When the operator of a wire stripper turns a knob by 120°, this cam raises a feed roller by about 7 mm for threading and must hold it there. Measured back from the front plate's face, it turns in an 8 mm bush from 0 to 8 mm; the knob's bore ends at −9.3 mm and takes a 3 mm cross pin at −6.3 mm, while a 3 mm stop pin, 8.5 mm off the axis, runs in a groove in the plate's back. The roller hangs on a hardened flat hook between 14.5 and 18.5 mm, whose underside lies 4.5 mm above the axis when the roller is down, with another arm 23.5 mm below that face; a spring loads the hook with 89 N, rising to 119 N at full lift, and 1,000 cams a year are needed for greased use in dry workshops.

The hook starts 4.5 mm above the axis and rises about 7 mm, so the cam's nose has to reach about 11.5 mm. That sets a 23 mm head, which still fits between the hook's two arms.

A deep flat, 4 mm from the axis, leaves the hook 0.5 mm free, so the roller can rest on the wire. A round flank of 6.5 mm radius lifts it, and keeps the spring's arm under 5.3 mm: at most 119 × 0.0053 = 0.63 N·m by hand, before friction. Past the nose a shallow flat at 11.1 mm lets the hook settle by about 0.4 mm, so the spring itself holds the roller up.

The track is 5.5 mm wide and overlaps the 4 mm hook on both sides. Cam and shaft are turned in one piece from 42CrMo4, then the flats are milled. Only the track is hardened, as the hook slides there; the journal is ground for its bush.

The model, in CadQuery:

```python
"""Lift cam. Cam and shaft in one. The deep flat lets the roller down, the round flank lifts it, and a shallow flat past the nose holds it up"""

from math import cos, radians, sin, tan
import cadquery as cq

RUN = 0.05
PIN_FIT = 0.02
CHAMFER = 0.5
ROOT_R = 0.5
PLATE_T = 8
BLOCK_FRONT = 18.5
LIFTER_T = 4
KNOB_TURN = 120
KNOB_PIN_Y = -6.3
CAM_R = 11.5
CAM_FLAT = 4
CAM_REST = 11.1
CAM_NOSE_R = 1
CAM_SHAFT_D = 8
CAM_STOP_R = 8.5
CAM_PIN_D = 3
CAM_FLANK_R = 6.5  # the spring's arm stays under 5.3
CAM_FRONT = BLOCK_FRONT - LIFTER_T - 1
CAM_BACK = BLOCK_FRONT + 0.5

shaft, nose = CAM_SHAFT_D - RUN, -CAM_REST * tan(radians(KNOB_TURN - 90) / 2)
shaft_front = KNOB_PIN_Y - 2.8

body = (
    cq.Workplane("XZ")
    .moveTo(0, shaft_front)
    .lineTo(shaft / 2 - CHAMFER, shaft_front)
    .lineTo(shaft / 2, shaft_front + CHAMFER)
    .lineTo(shaft / 2, PLATE_T - ROOT_R)
    .tangentArcPoint((ROOT_R, ROOT_R))
    .lineTo(CAM_R, PLATE_T)
    .lineTo(CAM_R, CAM_BACK)
    .lineTo(0, CAM_BACK)
    .close()
    .revolve(360, (0, 0, 0), (0, 1, 0))
)

# The nose arc starts and ends this far from its corner
nose_turn = radians(KNOB_TURN - 90)
setback = CAM_NOSE_R * tan(nose_turn / 2)
nose_dx, nose_dy = setback * (1 + cos(nose_turn)), setback * sin(nose_turn)

cam = (
    cq.Workplane("XY", origin=(0, 0, CAM_FRONT))
    .moveTo(CAM_FLAT, CAM_FLANK_R - CAM_REST)
    .lineTo(CAM_FLAT, CAM_REST - CAM_FLANK_R)
    .tangentArcPoint((-CAM_FLANK_R, CAM_FLANK_R))
    .lineTo(nose + setback, CAM_REST)
    .tangentArcPoint((-nose_dx, -nose_dy))
    .lineTo(CAM_REST / cos(radians(KNOB_TURN)), 0)
    .lineTo(nose + setback - nose_dx, nose_dy - CAM_REST)
    .tangentArcPoint((nose_dx, -nose_dy))
    .lineTo(CAM_FLAT - CAM_FLANK_R, -CAM_REST)
    .tangentArcPoint((CAM_FLANK_R, CAM_FLANK_R))
    .close()
    .extrude(CAM_BACK - CAM_FRONT)
)
flats = (
    cq.Workplane("XY", origin=(0, 0, CAM_FRONT))
    .circle(3 * CAM_R)
    .extrude(CAM_BACK - CAM_FRONT)
    .cut(cam)
    .faces("<Z").edges().fillet(ROOT_R)
)

stop_pin = (
    cq.Workplane("XY", origin=(-CAM_STOP_R, 0, PLATE_T))
    .circle((CAM_PIN_D - PIN_FIT) / 2)
    .extrude(CAM_BACK - PLATE_T)
)
knob_pin = (
    cq.Workplane("YZ", origin=(0, 0, KNOB_PIN_Y))
    .circle((CAM_PIN_D - PIN_FIT) / 2)
    .extrude(CAM_SHAFT_D / 2, both=True)
)

result = body.cut(flats).cut(stop_pin).cut(knob_pin)
```
